This is the back cover of a humanoid reception robot's upper body; 100 are needed a year. Heights are from the floor, widths from the vertical axis. It continues the front cover's skin, whose oval sections have these half widths and half depths: 129 x 129 mm at 659, 153 x 153 at 770, 81 x 76 at 935 and 175 x 104 at 1,120. It meets the front cover in the plane through the axis and the skirt at 659, ends 158 mm to each side, 1 mm short of the arms' flat faces, and stays open above 1,226 for the neck. Inside, ribs with 8.5 mm screw wells stand 14 mm to each side at heights 770 and 1,066. A stop button in a 60 mm round seat with a 46 mm hollow sits on the skin at 1,102. Guests push with up to 50 N, and technicians take the cover off for repairs.

A cover more than half a metre tall with curves in both directions, at 100 a year, suits thermoforming: the tool is cheap and the sheet is tough. I form it in ABS with a 3 mm wall, then mill the edges and openings and paint it. Every section is widest in the plane through the axis, so the half shell draws straight off its tool in spite of the narrow waist.

The edges stop 0.5 mm short of the meeting planes at the front cover and the skirt, which leaves a 1 mm gap if the neighbours do the same. Four 12 mm holes lie over the screw wells. They are 3.5 mm wider than the wells, so small errors in bonding the ribs don't block a screw. The stop button gets a 46 mm opening, as wide as the hollow of its seat; a 7 mm ring of skin remains under the seat for the bond.

CAD program (CadQuery, mm):

```python
"""Rear torso."""

import math
import cadquery as cq

SIDES = (1, -1)  # left, right
FAR = 2000
WALL = 3
SEAM = 1
TORSO = [(118, 118, 585), (120, 120, 610), (129, 129, 659), (146, 146, 720), (153, 153, 770), (146, 146, 812), (124, 122, 852), (96, 92, 892), (81, 76, 935),
         (91, 79, 978), (113, 88, 1015), (142, 98, 1048), (165, 104, 1080), (175, 104, 1120), (169, 95, 1160), (152, 82, 1190), (128, 68, 1212), (102, 55, 1227), (76, 42, 1237)]  # half width, half depth, z
BAND_R = 299
HEM_Z = 659
NECKLINE_Z = 1226
SHOULDER_X = 158
PLATE_T = 4
TUBE = 30
BAR_REAR_X = 14
HIP_BAR_Z = 770
CHEST_BAR_Z = 1066
SHELL_WELL = 12
STOP_Z = 1102
STOP_WELL = 46
MAST_FACE = TUBE / 2 + PLATE_T


def ring(points):
    edge = cq.Edge.makeSpline(points, periodic=True, parameters=list(range(len(points) + 1)))
    return cq.Wire.assembleEdges([edge])


def sculpted(rows, wall, steps):
    """An upright body of elliptical sections, drawn in by wall square to its skin."""
    guide, sections = cq.Edge.makeSpline([cq.Vector(*row) for row in rows]), []
    for k in range(steps + 1):
        size, slope, points = guide.positionAt(k / steps), guide.tangentAt(k / steps), []
        for turn in range(0, 360, 15):
            c, s = math.cos(math.radians(turn)), math.sin(math.radians(turn))
            normal = cq.Vector(-size.x * s, size.y * c, 0).cross(cq.Vector(slope.x * c, slope.y * s, slope.z)).normalized()
            points.append(cq.Vector(size.x * c, size.y * s, size.z) - normal * wall)
        sections.append(ring([cq.Vector(p.x, p.y, points[0].z) for p in points] if k in (0, steps) else points))
    return cq.Solid.makeLoft(sections)


def torso(wall=0):
    return sculpted(TORSO, wall, 40)


rear_half = cq.Workplane(origin=(0, SEAM / 2, HEM_Z + SEAM / 2)).box(
    2 * SHOULDER_X, FAR, NECKLINE_Z - HEM_Z - SEAM / 2, centered=(True, False, False)
)

# The ribs' screw wells, two at each height
screw_wells = (
    cq.Workplane("XZ", origin=(0, MAST_FACE + PLATE_T, 0))
    .pushPoints([(s * BAR_REAR_X, z) for z in (HIP_BAR_Z, CHEST_BAR_Z) for s in SIDES])
    .circle(SHELL_WELL / 2)
    .extrude(-BAND_R)
)
stop_well = cq.Workplane("XZ").center(0, STOP_Z).circle(STOP_WELL / 2).extrude(-BAND_R)

result = (
    cq.Workplane(obj=torso())
    .intersect(rear_half)
    .cut(cq.Workplane(obj=torso(WALL)))
    .cut(screw_wells)
    .cut(stop_well)
)
```
